This ties the back of a 1U drawer to the rack's rear post, one each side, so 4,000 a year. One design should fit both sides. Take x outward from the drawer's side face, z from mid-height, and y back from the front posts.

A T-shaped rail is fixed to the side from y 434 to 556: neck 22 high out to x 2.2, head 31 high from x 2.2 to 3.7. The bracket must slide on it. The rear post stands anywhere from y 570 to 700, with M6 holes at x 14.05, z 0 and ±15.9. The ear may reach x 22.8. Between the posts there is only 6.5 mm beside the drawer.

A plastic lead-in clips to the front end with a catch 4.6 high and 3 long, centred 9.5 mm behind the edge. While the drawer is being racked, each bracket may carry 90 N.

With 6.5 mm of room, the bracket has to wrap the rail in plain sheet. It is DC01, 1.5 mm thick with an ear of 3 mm, cut flat, hemmed on a press brake, brushed, welded and powder-coated.

The hems turn in behind the rail's head and leave 0.5 mm above and below its neck. The whole section is 40 high and ends at x 5.5. Near the rear the hems' edges come closer together and meet the rail's end, which stops the bracket at the 570 mm setting. At 700 its front end is at y 380, so all 122 mm of rail is still held.

The web is narrowest at the 35 mm high neck before the ear. With the rail just entering the front end, 90 N x 315 mm gives 28 N m, or about 93 MPa there. The ear also bends beside its screws, and there one folded from the 1.5 mm sheet would be too weak. Over the 31.8 mm between the outer screws, 28 N m makes about 890 N, which acts 3.3 mm from the edge of a 12 mm washer. That is 2.9 N m, or in 1.5 mm sheet about 440 MPa over half the ear's height, which is only 35 mm as far as the washer, and DC01 yields at 280 MPa at most. So the ear is a separate piece of 3 mm sheet, welded with full penetration to the web's end along all 35 mm of the neck. That brings it down to about 110 MPa, which is to be tested. The weld's bead in the corner is at most 1 mm, so that it ends at x 6.5, where the post begins, and the ear lies flat on the post. A window 3.2 x 5 mm takes the lead-in's catch. The section is symmetrical about mid-height, so the same piece turns over for the other side.

The model, in CadQuery:

```python
"""Rear bracket."""

import math

import cadquery as cq

THICK = 1.5
EDGE_BREAK = 0.2
HEIGHT = 43.6
MID = HEIGHT / 2
RACK_X, RACK_PITCH, RACK_SLOT = 232.55, 15.875, (9, 6.6)
FRAME_X = 218.5
EAR_THICK, BEAD = 3, 1  # the ear is welded on, and the bead in its corner stays clear of the post
BRACKET_Y, REAR_EAR_Y, REAR_EAR_X, BRACKET_HALF, BRACKET_DEEP = 330, 650, 241.3, 20, 5.5
RAIL_Y = (434, 556)
RAIL_NECK = 11
RAIL_ADJUST = [posts - REAR_EAR_Y for posts in (570, 700)]  # the racks that it fits
BARB_Y = 339.5


def block(x0, x1, y0, y1, z0, z1):
    return cq.Workplane("XY").box(x1 - x0, y1 - y0, z1 - z0, centered=False).translate((x0, y0, z0))


def creases(part):
    """The edges where two faces meet at an angle, each with these faces' normals at its middle."""
    normals = {}
    for face in part.Faces():
        for edge in face.Edges():
            normals.setdefault(edge, []).append(face.normalAt(edge.positionAt(0.5)))
    return {edge: pair for edge, pair in normals.items() if pair[0].getAngle(pair[-1]) > math.radians(25)}


def break_edges(sheet, size):
    """Chamfers a panel's outline, as the deburring brushes leave it. They break the short edges at the ear's corners too, which the model leaves sharp."""
    wedges = []
    for edge, (a, b) in creases(sheet.val()).items():
        if edge.Length() > EAR_THICK + 0.1:
            middle = edge.positionAt(0.5)
            section = cq.Wire.makePolygon([middle + way * size for way in (a + b, a - b * 2, b - a * 2)], close=True)
            wedges.append(cq.Solid.sweep(section, [], edge))
    return cq.Workplane(obj=sheet.val().cut(*wedges).clean())


web, hem, neck = BRACKET_DEEP - THICK, 5, BRACKET_HALF - 2.5
channel_end = REAR_EAR_Y - 5
channel_length = channel_end - BRACKET_Y
ear_tip = REAR_EAR_X - FRAME_X

channel = cq.Workplane("XZ", origin=(BRACKET_DEEP - hem / 2, BRACKET_Y, 0))
bracket = (
    channel.slot2D(2 * BRACKET_HALF, hem, 90)
    .extrude(-channel_length)
    .cut(channel.slot2D(2 * (BRACKET_HALF - THICK), hem - 2 * THICK, 90).extrude(-channel_length, combine=False))
    .cut(block(0, web, BRACKET_Y, channel_end, -RAIL_NECK + 4, RAIL_NECK - 4))
    # the hems' long ends stop on the rail
    .cut(block(0, web, BRACKET_Y, RAIL_Y[1] - RAIL_ADJUST[0], -RAIL_NECK - 0.5, RAIL_NECK + 0.5))
)

# The web's end and the ear's root, with the weld's bead in the corner
welded = (
    cq.Workplane("XY")
    .moveTo(BRACKET_DEEP, channel_end)
    .lineTo(BRACKET_DEEP, REAR_EAR_Y - BEAD)
    .tangentArcPoint((BEAD, BEAD))
    .lineTo(ear_tip, REAR_EAR_Y)
    .lineTo(ear_tip, REAR_EAR_Y + EAR_THICK)
    .lineTo(web, REAR_EAR_Y + EAR_THICK)
    .lineTo(web, channel_end)
    .close()
    .extrude(neck, both=True)
)
rack_ear = (
    block(BRACKET_DEEP + THICK + 1, ear_tip, REAR_EAR_Y, REAR_EAR_Y + EAR_THICK, -MID, MID)
    .edges("|Y")
    .chamfer(1.5)
)
bracket = break_edges(bracket.union(welded).union(rack_ear), EDGE_BREAK)

# Openings, with their edges broken on both sides
rack_slots = (
    cq.Workplane("XZ", origin=(RACK_X - FRAME_X, REAR_EAR_Y, 0))
    .rarray(1, RACK_PITCH, 1, 3)
    .slot2D(*RACK_SLOT)
    .extrude(-EAR_THICK)
)
bracket = (
    bracket.cut(rack_slots)
    .edges(cq.selectors.BoxSelector((9, REAR_EAR_Y - 1, -20), (19, REAR_EAR_Y + EAR_THICK + 1, 20), boundingbox=True))
    .edges("not |Y")
    .chamfer(EDGE_BREAK)
)
bracket = (
    bracket.cut(block(web, BRACKET_DEEP, BARB_Y - 1.6, BARB_Y + 1.6, -2.5, 2.5))
    .edges(cq.selectors.BoxSelector((web - 1, BARB_Y - 2, -3), (BRACKET_DEEP + 1, BARB_Y + 2, 3), boundingbox=True))
    .edges("not |X")
    .chamfer(EDGE_BREAK)
)

result = bracket
```
